Two swept outer wings of a delivery drone plug into its centre wing. This member joins them and carries the wing's bending. Forty are needed a year.

Datum: x aft, y from the centre line, z up.

- Beyond y ±116 its axis lies at x = 186 + 0.5|y|, z = 310 + 0.041|y|.
- It is held in ribs 2.5 mm thick at y ±117.5. A fitting on each rib's outboard face, 16 mm long, is bonded to rib and tube, and passes the tube's torque to the rib.
- Each outer wing brings a round tube, 28.575 mm in diameter, that slides in along this axis as far as y ±330. The wings meet at y ±455; the outer wing's first rib ends at ±459 and its next begins at ±497.
- At the joint the wing is 45 mm high inside, at this axis.
- A payload box is lifted out between x 287 and 580, y ±100; this space stays free.
- Worst load, at 4 g: 111 N m of bending about the x axis, all the way between the two held ribs.
- Damp air, no direct rain.

The full 111 N m crosses the centre line, so a joint there would sit in a bad place. One 6061-T6 tube runs through, bent once by 53.3° and anodised.

The bend has a centre-line radius of 200 mm. It begins about 90 mm from the centre line, so the tube is already straight where the ribs hold it. Its middle passes near x 210, well ahead of the box.

The size is 31.75 × 1.4 mm. The bore of 28.95 mm gives the outer wing's tube 0.375 mm of play in diameter, and the outside fits the 45 mm wing. The section modulus is 970 mm³, so 111 N m gives 114 MPa at the centre line. The worst place is just outboard of the held ribs. There the tube runs 26.6° off the y axis and carries no torque, since the outer wing's tube can turn in it, so it bends with up to 111 / cos 26.6° = 124 N m. That gives 128 MPa against a yield of about 276 MPa.

The ends are cut square to the axis and lie at y ±464 on it, ±457 at their aft edge and ±471 at their front edge. Each end thus crosses the joint and, but for the last 2 mm at its aft edge, the outer wing's first rib, stops short of the next, and overlaps the inner tube by 150 mm along its axis.

The model, in CadQuery:

```python
"""Main spar. One tube across the centre wing, bent at the apex."""

import math
import cadquery as cq

SPAR_X, SPAR_Z, SPAR_SWEEP, SPAR_RISE = 186, 310, 0.5, 0.041  # apex, and slopes against y
SPAR_D, SPAR_WALL, SPAR_BEND, SPAR_END = 31.75, 1.4, 200, 464


def tan(degrees):
    return math.tan(math.radians(degrees))


def flipped(v):
    return cq.Vector(v.x, -v.y, v.z)


SPAR_WAY = cq.Vector(SPAR_SWEEP, 1, SPAR_RISE)  # the outer panel slides on along this


def on_spar(y):
    return cq.Vector(SPAR_X, 0, SPAR_Z) + SPAR_WAY * y


def spar_plane(point):
    return cq.Plane(origin=point, xDir=(1, -SPAR_SWEEP, 0), normal=SPAR_WAY)


SPAR_ANGLE = 2 * math.degrees(math.atan(math.hypot(SPAR_SWEEP, SPAR_RISE)))
SPAR_LEG = SPAR_END * SPAR_WAY.Length - SPAR_BEND * tan(SPAR_ANGLE / 2)

way = SPAR_WAY.normalized()
end, bend = on_spar(SPAR_END), on_spar(SPAR_END) - way * SPAR_LEG
path = cq.Wire.assembleEdges(
    [
        cq.Edge.makeLine(end, bend),
        cq.Edge.makeTangentArc(bend, way * -1, flipped(bend)),
        cq.Edge.makeLine(flipped(bend), flipped(end)),
    ]
)

result = (
    cq.Workplane(spar_plane(end))
    .circle(SPAR_D / 2)
    .circle(SPAR_D / 2 - SPAR_WALL)
    .sweep(path)
)
```
